A fitter turns this screw to press a pipe cutter's carriage against the pipe, then uses it as a lever to rock the whole tool. All distances are from the lower face of the thrust collar.

- Collar: 13 mm high, 14 mm bore, held by two opposed M8 set screws at mid-height. Below it the tip passes a washer with a 15 mm bore and may enter a 16 mm hole, down to 9.5 mm.
- Frame boss: tapped M22 x 2.5 over 71 mm. It lies at 26.5 to 97.5 mm with the carriage fully out and at 164 to 235 mm fully in.
- Crossbar: steel tube, 26.9 x 2.6 mm, with its axis at 512.5 mm, permanently fixed.
- Turning: 20 N m, giving 6.4 kN of thrust. The setting must hold while the tool is rocked.
- Rocking: 250 N at the crossbar, 400 N at worst, 405 mm from the boss, over 140,000 strokes.
- Rain and mud. 2,000 a year.

Bending rules here, not thrust. At the boss 400 N x 405 mm works on the 18.8 mm thread root: 162,000 / 652 = 248 MPa, and 155 MPa at 250 N. Since this repeats at every stroke, I choose 42CrMo4 bar tempered to 30 HRC and give the root a full 0.36 mm radius. The life still has to be proved by test.

The screw is turned and threaded, welded to the crossbar with preheat, tempered, and nickel plated. The lead angle is 2.2 degrees, so it cannot run back.

The thread covers 13 to 270.5 mm, more than the boss needs at either end of travel. Above it the shank is a plain 22 mm, and its end seats 3 mm past the tube's axis.

At the lower end a 13.95 mm journal carries the collar and passes it by 7.5 mm. The step up to the thread pushes on the collar's top, so the thrust does not go through the set screws. They sit in a groove 9 mm wide and 10 mm in diameter, and pull the carriage back.

CAD program (FreeCAD, mm):

```python
"""Feed screw, along z, with its tip at the origin and the crossbar's end up. The collar's lower face lies at z = 7.5.
BAR_Y, CARRIAGE_Y, COLLAR_Y and TIP_Y are heights on the whole tool, where that face lies at 126.5."""

from math import sqrt

import FreeCAD as App
import Part
from FreeCAD import Vector

SCREW_D, PITCH, THREAD_TURNS, LEAD_IN = 22, 2.5, 104, 1.5
CREST_D, ROOT_D, ROOT_R = 21.9, 18.8, 0.36  # ISO 965 class 6g when plated, with the full root radius of ISO 68
BAR_Y, BAR_SEAT = 639, 3  # the screw's end seats this far past the crossbar's axis
JOURNAL_D, JOURNAL_IN = 14, 7.5  # and how far it passes the collar
NECK_D, NECK_W = 10, 9  # groove for the set screws
COLLAR_H = 13
WASHER_T = 2.5
CARRIAGE_Y = 75
WINDOW_FLOOR = 49
COLLAR_Y = CARRIAGE_Y + WINDOW_FLOOR + WASHER_T
TIP_Y = COLLAR_Y - JOURNAL_IN
JOURNAL_L = JOURNAL_IN + COLLAR_H
SCREW_L = BAR_Y + BAR_SEAT - TIP_Y
THREAD_START = JOURNAL_L - PITCH
THREAD_END = THREAD_START + THREAD_TURNS * PITCH
HELIX_SCALE = 100  # the helix is drawn this much larger and scaled down, for a finer curve


def thread_turn():
    """One turn of the 60 degree groove."""
    apex, rim = ROOT_D / 2 - ROOT_R, SCREW_D / 2 + 0.1
    mouth = (rim - apex) / sqrt(3)
    # ends of the root arc, where it meets the flanks
    root_x, root_z = apex + 1.5 * ROOT_R, ROOT_R * sqrt(3) / 2
    lower_root, upper_root = Vector(root_x, 0, -root_z), Vector(root_x, 0, root_z)
    lower_rim, upper_rim = Vector(rim, 0, -mouth), Vector(rim, 0, mouth)
    section = Part.Wire(
        [
            Part.LineSegment(lower_root, lower_rim).toShape(),
            Part.LineSegment(lower_rim, upper_rim).toShape(),
            Part.LineSegment(upper_rim, upper_root).toShape(),
            Part.Arc(upper_root, Vector(ROOT_D / 2, 0, 0), lower_root).toShape(),
        ]
    )
    path = Part.makeHelix(
        PITCH * HELIX_SCALE, PITCH * HELIX_SCALE, ROOT_D / 2 * HELIX_SCALE
    )
    path.scale(1 / HELIX_SCALE)
    return path.makePipeShell([section], True, True)


def chamfer_bottom(shape, size):
    """Chamfer the edges of the lowest face."""
    bottom = min(shape.Faces, key=lambda face: face.CenterOfMass.z)
    return shape.makeChamfer(size, bottom.Edges)


neck = JOURNAL_IN + COLLAR_H / 2
shank = Part.makeCylinder(SCREW_D / 2, SCREW_L - THREAD_END, Vector(0, 0, THREAD_END))
journal = chamfer_bottom(Part.makeCylinder(JOURNAL_D / 2 - 0.025, JOURNAL_L), 1)
neck_base = Vector(0, 0, neck - NECK_W / 2)
neck_groove = Part.makeCylinder(JOURNAL_D, NECK_W, neck_base).cut(
    Part.makeCylinder(NECK_D / 2, NECK_W, neck_base)
)

turn = thread_turn()
turns = [
    turn.translated(Vector(0, 0, THREAD_START + k * PITCH)) for k in range(THREAD_TURNS)
]

threaded = chamfer_bottom(
    Part.makeCylinder(CREST_D / 2, THREAD_END - JOURNAL_L, Vector(0, 0, JOURNAL_L)),
    LEAD_IN,
)
result = threaded.fuse(shank).fuse(journal).cut(neck_groove).cut(turns)
Part.show(result)
```
